This frame carries both arm pivots of a toy robot and guides the slide that closes the arms; 100,000 a year. Datum: midway between the pivots at the slide's level, x forward, z up, in mm.

- Pivot pins: steel, 4 across, at y ±30.3, top at z 7.7, knurled near the top. Their feet, at z −32.3, stand in the chest. The arms' hubs reach z 2.2.
- Slide: yoke 11.6 wide, from z −4.8 to 3.35, front at x 0.3. It must stop after 4.3 forward. Arm tips press from behind on its front wings, 3 thick and out to y ±12.4, at y ±10.3. Ahead of it run a 6.5 wide head and an 8 mm roller, 3 wide, at x 8 to 13.
- Return springs: 5.4 across, at y ±18.5, rear ends at x −14.5.
- Cover: 1.7 thick, closes the underside at z −3.5. Two 2.6 mm screws at (7.2, ±10.3), holes for 2.6 mm pegs at (−11.6, ±10.9).
- Chest: side slots for a plate x −10 to 10.6, z 3.5 to 5.3, out to y ±34.4.
- Lift drive: one screw at (−20.2, 16), under z 3.5.
- Load: 20 N at a hand, 131 ahead of the pivots.

The hand's 20 N acts on a long lever. At the arm's inner tip, 20 mm from the pivot, it becomes 20 × 131 / 20 = 131 N, and the pivot pin reacts with about as much. I therefore choose PA6 with 30% glass, injection moulded.

A 1.8 mm plate joins the two pins, and its ends fit the chest's slots. The moment of 2,620 N·mm bends it in its own plane. At its middle, where the roller's notch leaves it 21.9 mm deep, that is about 18 MPa. Ribs 3 mm high on top stiffen it the other way. Each pin is pressed into 5.4 mm of an 8 mm boss.

Walls 1.6 mm thick hang from the plate. They guide yoke and head with 0.15 mm on each side, and form pockets for the springs. The wall that stops the yoke reaches out to y ±10.3, directly opposite the arm tips, so the yoke is squeezed there and not bent. A notch clears the roller, which is taller than the space under the plate.

The model, in CadQuery:

```python
"""Shoulder beam. It holds both shoulder pins. Its walls guide yoke and tappet, seat the return springs, and stop the arms both ways.

Drawn in the robot's own frame, where the brief's datum lies at (-1, 0, 146.3)."""

import math
import cadquery as cq

WALL = 1.8
RIB = 1.2
TAPER = 0.7  # the draft of bosses, bores and hidden ribs
PLAY = 0.25  # on the diameter of a running fit
SEAT = 0.1  # round a piece that is only located
LEAD_IN = 0.4  # the chamfer at the mouth of a bore
PILOT_D, PILOT_DEPTH, CLEAR_D, BOSS_D = 2.2, 7.6, 2.9, 5.2
SHOULDER_PIN = (4, 40)
LIGHT_PRESS = 0.02
SLIDE_Z, SLIDE_HALF, SLIDE_PLAY = 146.3, 3.35, 0.15  # the slide's level and half height
BEAM_Z, COVER_Z, COVER_T = SLIDE_Z + SLIDE_HALF + SLIDE_PLAY, SLIDE_Z - SLIDE_HALF - SLIDE_PLAY, 1.7
BEAM_X, BEAM_HALF, BEAM_RIB, BEAM_RIB_H, BEAM_BOSS_D = (-11, 9.6), 34.4, 1.6, 3, 8.4
BEAM_SCREW, COVER_FRONT, COVER_SCREW, COVER_PEG, COVER_PEG_D = (-21.2, 16), 8.6, (6.2, 10.3), (-12.6, 10.9), 2.6
ARM_PIVOT = (-1, 30.3)
GRIP_PIN = (-5.9, 10.3)
GRIP_PIN_D = 4.4
SHOULDER_PIN_Z = 114
BELL_CRANK_SPAN = (118, 148.5)
TAPPET_HALF = 3.25
CAM_ROLLER_W = 3
YOKE_WALL = 2.4
YOKE_WING_T = 3
GIVE_RANGE = (-2.8, 4.3)
YOKE_HALF, YOKE_FRONT = TAPPET_HALF + SLIDE_PLAY + YOKE_WALL, GRIP_PIN[0] + GRIP_PIN_D / 2 + YOKE_WING_T
YOKE_STOP_X = YOKE_FRONT + GIVE_RANGE[1]
RETURN_X = (-15.5, -8.6)
RETURN_Y = 18.5
RETURN_POCKET = (3.9, 2.9)


def turned(profile, spot):
    """A profile of (radius, height), revolved about Z through spot."""
    return cq.Workplane("XZ", origin=(*spot, 0)).polyline(profile).close().revolve(360, (0, 0), (0, 1))


def both_hands(spot):
    return [(spot[0], side * spot[1]) for side in (-1, 1)]


def level(z):
    return cq.Workplane("XY", origin=(0, 0, z))


(x0, x1), top, back, (pocket_l, pocket_half) = BEAM_X, BEAM_Z + WALL, RETURN_X[0] - BEAM_RIB + 0.4, RETURN_POCKET
back = RETURN_X[0] - BEAM_RIB
cover_half = RETURN_Y + pocket_half + BEAM_RIB
guide, cheek, pin_top = YOKE_HALF + SLIDE_PLAY, TAPPET_HALF + SLIDE_PLAY, SHOULDER_PIN_Z + SHOULDER_PIN[1]
walls = [(back, RETURN_X[0], guide, cover_half), (back, GRIP_PIN[0] - 1.2, guide, guide + BEAM_RIB), (back, COVER_PEG[0], COVER_PEG[1] - 0.7, COVER_PEG[1] + 0.7),
         (back, RETURN_X[0] + pocket_l, RETURN_Y + pocket_half, RETURN_Y + pocket_half + BEAM_RIB),
         (back, RETURN_X[0] + pocket_l, RETURN_Y - pocket_half - BEAM_RIB, RETURN_Y - pocket_half),
         (YOKE_STOP_X, COVER_FRONT, cheek, cheek + BEAM_RIB), (YOKE_STOP_X, YOKE_STOP_X + BEAM_RIB, cheek, COVER_SCREW[1])]

# The plate
half = [(x1, BEAM_HALF), (x0, BEAM_HALF), (x0, cover_half + 4), (back, cover_half)]
beam = level(BEAM_Z).polyline(half + [(x, -y) for x, y in reversed(half)]).close().extrude(WALL)
beam = beam.edges("|Z").filter(lambda e: abs(e.Center().x - x0) < 0.01 and abs(e.Center().y) < BEAM_HALF - 1).fillet(2)
beam = beam.edges("|Z").edges(">Y or <Y").fillet(1)

# The lug of the beam's screw
lug = (
    level(BEAM_Z)
    .center((BEAM_SCREW[0] + back + 2) / 2, BEAM_SCREW[1])
    .rect(back + 2 - BEAM_SCREW[0] + BEAM_BOSS_D, BEAM_BOSS_D)
    .extrude(WALL)
    .edges("|Z")
    .fillet(0.97 * BEAM_BOSS_D / 2)
)
beam = beam.union(lug)

# The ribs on top
for x, rib_half in ((ARM_PIVOT[0], ARM_PIVOT[1]), (x0 - 2, cover_half)):
    beam = beam.union(level(top).center(x, 0).rect(BEAM_RIB, 2 * rib_half).extrude(BEAM_RIB_H, taper=TAPER))

# The walls, screw bosses and pegs below
for xa, xb, ya, yb in walls:
    spots = both_hands(((xa + xb) / 2, (ya + yb) / 2))
    beam = beam.union(level(BEAM_Z).pushPoints(spots).rect(xb - xa, yb - ya).extrude(COVER_Z - BEAM_Z, taper=0.5))
beam = beam.union(level(BEAM_Z).pushPoints(both_hands(COVER_SCREW)).circle(BOSS_D / 2).extrude(COVER_Z - BEAM_Z, taper=0.5))
beam = beam.union(level(BEAM_Z).pushPoints(both_hands(COVER_PEG)).circle(COVER_PEG_D / 2).extrude(COVER_Z - COVER_T - BEAM_Z, taper=0.5))

# The bosses of the shoulder pins, with their blind bores
foot = BELL_CRANK_SPAN[1] + SEAT
boss_r, bore_r, mouth_r = (BEAM_BOSS_D - 0.4) / 2, (SHOULDER_PIN[0] - LIGHT_PRESS) / 2, SHOULDER_PIN[0] / 2 + LEAD_IN
beam = beam.union(level(foot).pushPoints(both_hands(ARM_PIVOT)).circle(boss_r).extrude(BEAM_Z - foot))
beam = beam.union(level(top).pushPoints(both_hands(ARM_PIVOT)).circle(boss_r).extrude(pin_top + 1 - top, taper=8))
for spot in both_hands(ARM_PIVOT):
    beam = beam.cut(turned([(0, foot), (mouth_r, foot), (bore_r, foot + mouth_r - bore_r), (bore_r, pin_top), (0, pin_top)], spot))

# The cored holes for thread-forming screws, with their lead-in
r, end = PILOT_D / 2, COVER_Z + PILOT_DEPTH
end_r = r - PILOT_DEPTH * math.tan(math.radians(TAPER))
for spot in both_hands(COVER_SCREW):
    beam = beam.cut(turned([(0, COVER_Z - 0.1), (r + 0.4, COVER_Z - 0.1), (r, COVER_Z + 0.3), (end_r, end), (0, end)], spot))

# The beam's screw hole and the notch for the cam roller
beam = beam.cut(level(BEAM_Z).center(*BEAM_SCREW).circle(CLEAR_D / 2).extrude(WALL))
notch_x = YOKE_STOP_X + RIB
beam = beam.cut(level(BEAM_Z).center((notch_x + 20) / 2, 0).rect(20 - notch_x, CAM_ROLLER_W + 2 * PLAY).extrude(WALL))

result = beam
```
